A robot arm keeps its encoder positions alive with two cells on a small circuit board. The board lives behind a service opening in the arm's cast connector box and should come out together with the cover that I want you to design.

Datum is the centre of the opening, which is 46 × 88 mm. Round it is a machined flat, 72 mm wide and 112 mm high, with four M4 threads at 56 × 94 mm, which go right through the wall into the box. A 1 mm rubber gasket lies between. The board measures 42 × 84 mm, has four holes for M3 screws at 33 × 75 mm, and needs at least 5 mm of air between itself and the cover.

Nothing loads the cover except its screws and the gasket. Dust and coolant spray must stay out, through the board's fixings too. We build 150 arms a year.

A flat plate does this job, so it is laser-cut from 2 mm S235 and powder-coated against the spray.

At 66 × 104 mm it overlaps the opening by 10 mm at the sides and 8 mm at the ends, and stays 3 mm inside the edges of the 72 mm flat. Four 4.5 mm holes at 56 × 94 mm take the M4 screws. These are set with medium thread locker, which seals their threads, as the gasket can't keep out spray that creeps in under the heads.

The board hangs on four clinched standoffs, 8 mm long, for which the lid has 4.2 mm holes at 33 × 75 mm. The sheet takes 2 mm of their length, which leaves 6 mm of air. Blind standoffs close their own holes, so no leak path is left and only their flush heads show outside. The board is smaller than the opening by 2 mm on every side, so lid, board and cells lift out together.

CAD program (build123d, mm):

```python
"""Battery lid."""

import math
from collections import namedtuple
from build123d import *

PITCH = {3: 0.5, 4: 0.7, 5: 0.8, 6: 1, 8: 1.25, 10: 1.5, 12: 1.75, 14: 1, 16: 2, 20: 1.5}
TAP_DRILL = {3: 2.5, 4: 3.3, 5: 4.2, 6: 5, 8: 6.8, 10: 8.5, 12: 10.2, 14: 13, 20: 18.5}
CLEAR = {3: 3.4, 4: 4.5, 5: 5.5, 6: 6.6, 8: 9, 10: 11, 12: 13.5}
DRILL_POINT = 140
LID = (66, 104, 2)
BOARD_HOLES = (33, 75)
STANDOFF_D = 4.2
Cut = namedtuple("Cut", "kind plane spots size depth above cored lead", defaults=(0, 0, 0))
SIDES = {"+X": ((0, 1, 0), (1, 0, 0)), "-X": ((0, 1, 0), (-1, 0, 0)), "+Y": ((1, 0, 0), (0, 1, 0)), "-Y": ((1, 0, 0), (0, -1, 0)), "+Z": ((1, 0, 0), (0, 0, 1)), "-Z": ((1, 0, 0), (0, 0, -1))}


def side(looks, x=0, y=0, z=0):
    """The plane through a point that looks along an axis."""
    return Plane((x, y, z), *SIDES[looks])


def corners(w, h, x=0, y=0):
    return [(x + sx * w / 2, y + sy * h / 2) for sx, sy in ((1, 1), (-1, 1), (-1, -1), (1, -1))]


def drilled(plane, spots, d, depth, above=0):
    return Cut("drill", plane, spots, d, depth, above)


def pilot_hole(cut):
    """Diameter and full depth of the drill that goes first."""
    if cut.kind == "tap":
        return TAP_DRILL[cut.size], cut.depth + 2 * PITCH[cut.size]
    return (cut.size - 0.2, cut.depth + 0.5) if cut.kind == "ream" else (cut.size, cut.depth)


def turned(outline):
    """A solid about z from its (radius, z) outline."""
    with BuildPart() as round_part:
        with BuildSketch(Plane.XZ):
            Polygon(*dict.fromkeys(outline), align=None)
        revolve(axis=Axis.Z)
    return round_part.part


def removed(cut):
    """The room that a feature leaves at one spot."""
    if isinstance(cut.size, tuple):
        with BuildPart() as room:
            with BuildSketch(Plane.XY.offset(-cut.depth)):
                RectangleRounded(*cut.size) if cut.kind == "pocket" else Rectangle(*cut.size)
            extrude(amount=cut.depth + cut.above)
        return room.part
    r = cut.size / 2
    if cut.kind == "back":
        return turned([(r, 0), (cut.cored / 2 + 2, 0), (cut.cored / 2 + 2, -cut.depth), (r, -cut.depth)])
    outline = [(0, cut.above), (r + cut.lead, cut.above), *([(r, -cut.lead)] if cut.lead else []), (r, -cut.depth)]
    if cut.kind in ("drill", "tap", "ream"):
        d, deep = pilot_hole(cut)
        return turned(outline + [(d / 2, -cut.depth), (d / 2, -deep), (0, -deep - d / 2 / math.tan(math.radians(DRILL_POINT / 2)))])
    return turned(outline + [(0, -cut.depth)])


def places(cut, lift=0):
    return [cut.plane.location * Pos(x, y, lift) for x, y in cut.spots]


def machine(cuts):
    """Takes the features, in order, from the part that is being built."""
    for cut in cuts.values():
        room = removed(cut)
        add([place * room for place in places(cut)], mode=Mode.SUBTRACT)


Sheet = namedtuple("Sheet", "t r bends")  # bends: (x in the flat, angle), all along y


def k_factor(t, r):
    return 0.38 if r <= t else 0.43


def allowance(t, r, angle=90):
    return math.radians(abs(angle)) * (r + k_factor(t, r) * t)


def folded(blank, sheet):
    """A flat blank, bent along its lines; what lies before the first stays on z = 0."""
    t, r, place, start, parts = sheet.t, sheet.r, Location(), -2000, []
    flat = Solid.extrude(blank.face(), (0, 0, t))
    between = lambda a, b: Compound((flat & Solid.make_box(b - a, 4000, t, Plane((a, -2000, 0)))).solids())
    for x, angle in sheet.bends:
        half, pivot = allowance(t, r, angle) / 2, t + r if angle > 0 else -r
        zone = between(x - half, x + half).bounding_box()
        edge = Face(Wire.make_polygon([(x - half, y, z) for y, z in ((zone.min.Y, 0), (zone.max.Y, 0), (zone.max.Y, t), (zone.min.Y, t))]))
        parts += [place * between(start, x - half), place * Solid.revolve(edge, abs(angle), Axis((x - half, 0, pivot), (0, -angle, 0)))]
        place, start = place * Pos(x - half, 0, pivot) * Rot(0, -angle, 0) * Pos(-x - half, 0, -pivot), x + half
    return [*parts, place * between(start, 2000)]


LID_SCREWS = corners(LID[0] - 10, LID[1] - 10)


def plate_blank(w, h, r, *holes, window=None, at=(0, 0)):
    """A rounded rectangle with holes, each (diameter, spots)."""
    with BuildSketch() as blank:
        with Locations(at):
            RectangleRounded(w, h, r) if r else Rectangle(w, h)
            if window:
                RectangleRounded(*window, mode=Mode.SUBTRACT)
        for d, spots in holes:
            with Locations(*spots):
                Circle(d / 2, mode=Mode.SUBTRACT)
    return blank.sketch


def flat(t):
    return Sheet(t, t, [])


def lid_blank():
    return plate_blank(*LID[:2], 4, (CLEAR[4], LID_SCREWS))


LID_CUTS = {"standoff holes": drilled(side("+Z", z=LID[2]), corners(*BOARD_HOLES), STANDOFF_D, LID[2] + 1)}
blank = lid_blank()
sheet = flat(LID[2])
cuts = LID_CUTS

with BuildPart() as piece:
    add(folded(blank, sheet))
    machine(cuts or {})

result = piece.part
```
